- Shows a lit bar, 35 × 6 mm with round ends, on the front of a cleaning robot; it should look even, without bright dots.
- Front panel: 3 mm thick there, and bowed outward along the bar to a radius of about 800 mm. The slot measures 35.2 × 6.2 mm at the front and widens toward the back by 8° on every side.
- White LEDs on a board, about 11 mm behind the panel's back.
- It goes in from behind before the board, and must not be pushed out or fall through.
- Wiped with detergent; touched and knocked.
- Needed: 3,000 a year.

The tapered slot already offers a way to hold the light. Its body takes the same 8° taper with 0.1 mm of play, so it enters from behind and is too wide at its back to fall out at the front. A foot 39 × 10 mm behind the panel stops it even sooner. A gap between foot and panel leaves room for the adhesive: 0.4 mm in the middle, but only about 0.15 mm at the ends, as the foot is flat and the panel curves back toward it.

Opal polycarbonate scatters the LEDs' light and stands knocks. Whether 11 mm of distance is enough to hide the dots is to be tested.

Moulded solid, the bar would be nearly 6 mm thick and would sink as it cools. A pocket from behind leaves about 2 mm at front and sides, so it also glows evenly. The front stands 0.4 mm proud of the panel in the middle, and about 0.6 mm near the ends. Body and pocket both open toward the back, so the mould needs no slides.

CAD program (build123d, mm):

```python
"""Short light."""

import math
from build123d import *

WALL = 3  # moulded covers
SHORT_LIGHT = (35, 6)
ADD = Mode.ADD
CUT = Mode.SUBTRACT


def tan(degrees):
    return math.tan(math.radians(degrees))


def at_z(z):
    return Plane.XY.offset(z)


def outline(points, plane=Plane.XY):
    """A face through corners (u, v), or (u, v, radius) where the corner is rounded."""
    corners = []
    for k, p in enumerate(points):
        here = Vector(p[0], p[1])
        a, b = [(Vector(q[0], q[1]) - here).normalized() for q in (points[k - 1], points[(k + 1) % len(points)])]
        if len(p) > 2 and p[2] > 0:
            half = math.radians(a.get_angle(b)) / 2
            leg = p[2] / math.tan(half)
            corners.append((here + a * leg, here + (a + b).normalized() * (p[2] / math.sin(half) - p[2]), here + b * leg))
        else:
            corners.append((here,))
    edges = []
    for corner, after in zip(corners, corners[1:] + corners[:1]):
        if len(corner) == 3:
            edges.append(Edge.make_three_point_arc(*corner))
        if (after[0] - corner[-1]).length > 1e-6:
            edges.append(Edge.make_line(corner[-1], after[0]))
    return plane * Face(Wire(edges))


def inset(points, by):
    """The corners of an outline whose sides have moved inward; by may list one distance a side."""
    n = len(points)
    by = by if isinstance(by, (list, tuple)) else [by] * n
    turn = math.copysign(1, sum(points[k - 1][0] * p[1] - p[0] * points[k - 1][1] for k, p in enumerate(points)))
    ways = [(Vector(*points[(k + 1) % n][:2]) - Vector(*points[k][:2])).normalized() for k in range(n)]
    moved = []
    for k, p in enumerate(points):
        a, b = ways[k - 1], ways[k]
        cross = a.cross(b).Z
        shift = (a * by[k] - b * by[k - 1]) * (-turn / cross)
        radius = max(p[2] - math.copysign(1, cross) * turn * (by[k] + by[k - 1]) / 2, 0.4) if len(p) > 2 and p[2] > 0 else 0
        moved.append((p[0] + shift.X, p[1] + shift.Y, radius))
    return moved


def oblong(u0, u1, v0, v1, radius=0):
    return [(u0, v0, radius), (u1, v0, radius), (u1, v1, radius), (u0, v1, radius)]


def prism(points, plane, depth, draft=0, mode=ADD):
    """Extrudes an outline along the plane's normal; with draft it narrows on the way."""
    if draft:
        loft([outline(points, plane), outline(inset(points, abs(depth) * tan(draft)), plane.offset(depth))], ruled=True, mode=mode)
    else:
        extrude(outline(points, plane), amount=depth, dir=plane.z_dir, mode=mode)


def slot(across, high, u=0, v=0):
    return oblong(u - across / 2, u + across / 2, v - high / 2, v + high / 2, min(across, high) / 2 - 0.01)


LIGHT_TAPER, LIGHT_FOOT = 8, 2.2
size = SHORT_LIGHT

with BuildPart() as guide:
    prism(inset(slot(*size), -2), at_z(-LIGHT_FOOT), LIGHT_FOOT - 0.4)
    prism(inset(slot(*size), -(WALL + 0.4) * tan(LIGHT_TAPER)), at_z(-0.4), WALL + 0.8, LIGHT_TAPER)
    prism(inset(slot(*size), 1.5), at_z(-LIGHT_FOOT), 3.6, 4, CUT)

result = guide.part
```
